Clockwise propeller (seen from above) for a toy quadcopter of 71 g with four rotors.

- Shaft: plain, 1.0 mm in diameter, standing 5 mm out of the motor's face. A bearing nose 0.5 mm high surrounds it and must not be rubbed.
- Thrust: 18 g in a hover, about 27 g at full throttle.
- Drive: about 1.3 mN m at 27,000 rpm.
- Room: at the tail it turns in a guard ring with a 60 mm bore; at the nose it turns in the open cockpit, under bars that slope down past the blade tips. Struts pass underneath, rising to about 3 mm below the blades' plane at the tips.
- It hits curtains, walls and fingers, and should bend and recover.
- It is pushed on by hand with no glue and pulled off for repair. An anticlockwise version exists, so the two must be told apart at a glance.
- Moulding limit: long thin sections need 0.8 mm in the middle to fill.
- Two per aircraft, 200,000 a year.

Polypropylene bends and recovers, so it suits a blade that hits things, and it moulds in one shot with the hub. Two blades of 27.5 mm radius leave 2.5 mm to the ring at the tail and 2.3 mm to the cockpit's bars at the nose.

The blade angle falls from 24 degrees near the hub to 9 at the tip, because the tip moves faster through the same air. The chord is widest, 7.9 mm, at mid-span. The section is arched by 7% and is 0.8 to 0.9 mm thick in the middle, the least that fills, thinning to about 0.3 mm at the edges.

At 2,830 rad/s a blade of 0.12 g centred at 14 mm pulls with 13 N. Over 3.6 mm² at the hub that is 4 MPa, low for PP.

The hub is 4.3 mm across. Three ribs on a 0.9 mm circle grip the 1 mm shaft and forgive its tolerance better than a full bore. The bore is blind, so the shaft's end stops the hub 0.5 mm above the bearing nose. One pip on each blade marks this hand.

The part in build123d (millimetres):

```python
"""Propeller A."""

import math
from build123d import *

SHAFT_D = 1.0
SHAFT_OUT = 5
MOTOR_TOP = -4.7
BLADE = [(0.8, 3.8, 26), (4, 6.0, 24), (8, 7.3, 20), (12, 7.9, 17), (16, 7.9, 14.5), (20, 7.2, 12.5), (23.5, 5.9, 11), (25.8, 4.4, 10), (27, 2.8, 9.5), (27.5, 1.2, 9)]
AEROFOIL = [(0, 0.35), (0.1, 0.85), (0.3, 1), (0.5, 1), (0.8, 0.88), (1, 0.4)]  # share of the chord from the leading edge, and share of the thickness there
BLADE_T, BLADE_BELLY = 0.8, 0.015  # the thinnest blade that fills in PP, and what it gains per mm of chord; the edges are 0.3 to 0.35
BLADE_CAMBER = 0.07  # how far the blade is arched, per mm of chord
HUB_D, HUB_BOTTOM, HUB_TOP = 4.3, -3.7, 3.2
HUB_BORE, HUB_GRIP = SHAFT_D + 0.12, SHAFT_D - 0.1  # three ribs are pressed on the 1 mm motor shaft
HUB_BORE_TOP = MOTOR_TOP + SHAFT_OUT  # the shaft's end stops the hub clear of the bearing
PIPS, PIP_D, PIP_H = {-1: (8,), 1: (8, 10)}, 1.1, 0.2  # how far out the pips stand on blades and struts; they match a propeller to its motor: one for A, two for B


def height_on(line, x):
    (x0, z0), (x1, z1) = next((pair for pair in zip(line, line[1:]) if x <= pair[1][0]), line[-2:])
    return z0 + (z1 - z0) * (x - x0) / (x1 - x0)


def outline(points, rounds=None):
    """A polygon that faces up, whichever way round its corners run; rounds gives some corners a radius, by their number."""
    backward = sum(a[0] * b[1] - b[0] * a[1] for a, b in zip(points, points[1:] + points[:1])) < 0
    face = Face(Wire.make_polygon(points[::-1] if backward else points))
    for k, radius in (rounds or {}).items():
        face = face.fillet_2d(radius, [face.vertices().sort_by_distance(Vector(points[k]))[0]])
    return face


def across(points, half=120, rounds=None):
    """An outline in x and z, drawn out to both sides."""
    return Solid.extrude(Plane.XZ.offset(half) * outline(points, rounds), (0, 2 * half, 0))


def pip(r, z):
    """A low, flat-topped cone on a sloping face at height z."""
    return Solid.make_cone(PIP_D / 2 + 0.15, PIP_D / 2 - 0.2, PIP_H + 0.3, Plane((r, 0, z - 0.3)))


def blade_edges(chord, angle, hand):
    """Leading and trailing edge in the blade's section."""
    y, z = chord / 2 * math.cos(math.radians(angle)), chord / 2 * math.sin(math.radians(angle))
    return (hand * y, z), (-hand * y, -z)


def blade_face(chord, angle, hand, side):
    """The upper (1) or the lower (-1) face in the blade's section, from the leading edge back."""
    (y, z), _ = blade_edges(chord, angle, hand)
    half = (BLADE_T + BLADE_BELLY * chord) / 2
    return [(y * (1 - 2 * u), z * (1 - 2 * u) + 4 * u * (1 - u) * BLADE_CAMBER * chord + side * share * half) for u, share in AEROFOIL]


hand = -1

with BuildPart() as blade:
    for r, chord, angle in BLADE:
        over, under = (blade_face(chord, angle, hand, side) for side in (1, -1))
        with BuildSketch(Plane.YZ.offset(r)):
            with BuildLine():
                for face in (over, under):
                    Spline(face)
                for end in (0, -1):
                    Line(over[end], under[end])
            make_face()
    loft()
    crest = [(r, blade_face(chord, angle, hand, 1)[3][1]) for r, chord, angle in BLADE]
    add([pip(r, height_on(crest, r)) for r in PIPS[hand]])
with BuildPart() as prop:
    with BuildSketch(Plane.XZ) as hub:
        r = HUB_D / 2
        add(outline([(0, HUB_BOTTOM), (r - 0.1, HUB_BOTTOM), (r, 0), (r - 0.1, HUB_TOP), (0, HUB_TOP)]))
        fillet(hub.vertices().group_by(Axis.Y)[-1].sort_by(Axis.X)[-1], 1.1)
    revolve(axis=Axis.Z)
    with PolarLocations(0, 2):
        add(blade.part)
    with BuildSketch(Plane.XZ):
        r = HUB_BORE / 2
        add(outline([(0, HUB_BOTTOM), (r + 0.3, HUB_BOTTOM), (r, HUB_BOTTOM + 0.3), (r, HUB_BORE_TOP), (0, HUB_BORE_TOP)]))
    revolve(axis=Axis.Z, mode=Mode.SUBTRACT)
    with PolarLocations(0, 3):
        add(across([(r + 0.1, HUB_BOTTOM + 0.4), (r + 0.1, HUB_BORE_TOP + 0.1), (HUB_GRIP / 2, HUB_BORE_TOP + 0.1), (HUB_GRIP / 2, HUB_BOTTOM + 0.7)], 0.3))

result = prop.part
```
